Turned by a knob, this screw drives the slide of a pipe cutter through 107.5 mm. All positions run from its front end face, which takes the thrust.

- Front: a bronze cup, 8 mm in diameter and 3 mm deep.
- Below: a greased bronze bed of 5 mm radius, from 3.3 to 133.3 mm.
- Above: a sprung nut segment, 12.3 mm long, cut to match this thread. It stands at 4.5 to 16.8 mm when open and at 112 to 124.3 mm when shut.
- Rear: a 10 mm bore from 146.5 to 156.5 mm, through which the screw is fitted tip first. A DIN 6799 clip of size 7 goes just in front of it.
- A plastic knob, 47 mm long, is moulded on from 158 mm.
- Thrust 1.5 kN at 2 N m if possible; a hand can give 5 N m.
- A quarter turn feeds at most 0.5 mm, and the thread must not unwind.

A pitch of 1.75 mm feeds 0.44 mm a quarter turn. On a mean diameter of 9.05 mm the lead angle is 3.5 degrees, half the greased friction angle, so the thread holds.

The thread is a stub trapezoid, 9.9 mm over the crests and 8.2 mm at the root. Its 15 degree flanks push the one-sided nut away with only 0.27 of the thrust. The crests are flat, because that side force runs them on the bronze bed. At 0.12 friction the thread takes 1.27 N m and the tip 0.46; the side force adds about 0.2, which leaves nothing in hand at 2 N m.

The 9.9 mm body passes the 10 mm bore. The clip groove at 145 mm leaves 0.6 mm of end play. In the knob, a 10 mm knurl takes the torque and an 8 mm neck the pull.

It is turned from 42CrMo4 with the tailstock in support. Tip and thread are induction-hardened, then tip, crests and journal are ground. Its strength at 5 N m is still to be tested.

The model, in CadQuery:

```python
"""Feed screw."""

import math
import cadquery as cq

WHEEL_X = 88
SLIDE_L = 194.5
BRIDGE_BACK = 36.5
REAR_WALL = 10
CLIP_PLAY = 0.05
SCREW_D, PITCH, ROOT_D, ROOT_FLAT, FLANK = 9.9, 1.75, 8.2, 0.85, 15
TIP_D, TIP_L, TIP_EDGE, CENTRE_DEPTH = 7.9, 3.5, 0.3, 1.5  # the centre hole holds grease
THREAD_LEAD, THREAD_END, RELIEF_D, RELIEF_L = 1, 126.5, 8, 3.5
SHANK_D, SHANK_L, NECK_D, NECK_FRONT, NECK_BACK, SCREW_EDGE = 10, 44, 8, 22, 26, 0.5  # in the knob: a knurl for the torque, then a neck against pull; the knurl is plain
SHANK = [(SHANK_D / 2, 0), (SHANK_D / 2, NECK_FRONT), (NECK_D / 2, NECK_FRONT), (NECK_D / 2, NECK_BACK), (SHANK_D / 2, NECK_BACK),
         (SHANK_D / 2, SHANK_L - SCREW_EDGE), (SHANK_D / 2 - SCREW_EDGE, SHANK_L), (0, SHANK_L)]
SCREW_CLIP = (7, 14, 0.9)  # DIN 6799
FLANGE_L = 4.5
CUP_DEPTH = 3
END_PLAY = 0.6
KNOB_X = 284
TIP_X = WHEEL_X + BRIDGE_BACK + FLANGE_L - CUP_DEPTH
SHOULDER = KNOB_X - TIP_X
CLIP_AT = WHEEL_X + SLIDE_L - REAR_WALL - END_PLAY - SCREW_CLIP[2] - TIP_X


def tan(degrees):
    return math.tan(math.radians(degrees))


def thread_turn(inner, outer, inner_w, outer_w, z):
    """One right-hand turn of a trapezium that lies between two radii."""
    path = cq.Wire.makeHelix(PITCH, PITCH, inner, center=cq.Vector(0, 0, z))
    return (
        cq.Workplane("XZ")
        .polyline([(inner, z - inner_w / 2), (outer, z - outer_w / 2), (outer, z + outer_w / 2), (inner, z + inner_w / 2)])
        .close()
        .sweep(path, isFrenet=True)
    )


def groove_width(radius):
    return ROOT_FLAT + (2 * radius - ROOT_D) * tan(FLANK)


r = SCREW_D / 2
profile = [
    (0, CENTRE_DEPTH), (CENTRE_DEPTH * tan(30), 0), (TIP_D / 2 - TIP_EDGE, 0), (TIP_D / 2, TIP_EDGE), (TIP_D / 2, TIP_L), (r, TIP_L + THREAD_LEAD),
    (r, THREAD_END - THREAD_LEAD), (RELIEF_D / 2, THREAD_END), (RELIEF_D / 2, THREAD_END + RELIEF_L), (r, THREAD_END + RELIEF_L),
    (r, CLIP_AT), (SCREW_CLIP[0] / 2, CLIP_AT), (SCREW_CLIP[0] / 2, CLIP_AT + SCREW_CLIP[2] + CLIP_PLAY), (r, CLIP_AT + SCREW_CLIP[2] + CLIP_PLAY),
    (r, SHOULDER), *((radius, SHOULDER + z) for radius, z in SHANK),
]
screw = cq.Workplane("XZ").polyline(profile).close().revolve(360, (0, 0, 0), (0, 1, 0))

groove = thread_turn(ROOT_D / 2, r + 0.05, ROOT_FLAT, groove_width(r + 0.05), TIP_L - PITCH)
for k in range(round((THREAD_END - TIP_L) / PITCH) + 2):
    screw = screw.cut(groove.translate((0, 0, k * PITCH)), clean=False)

result = screw
```
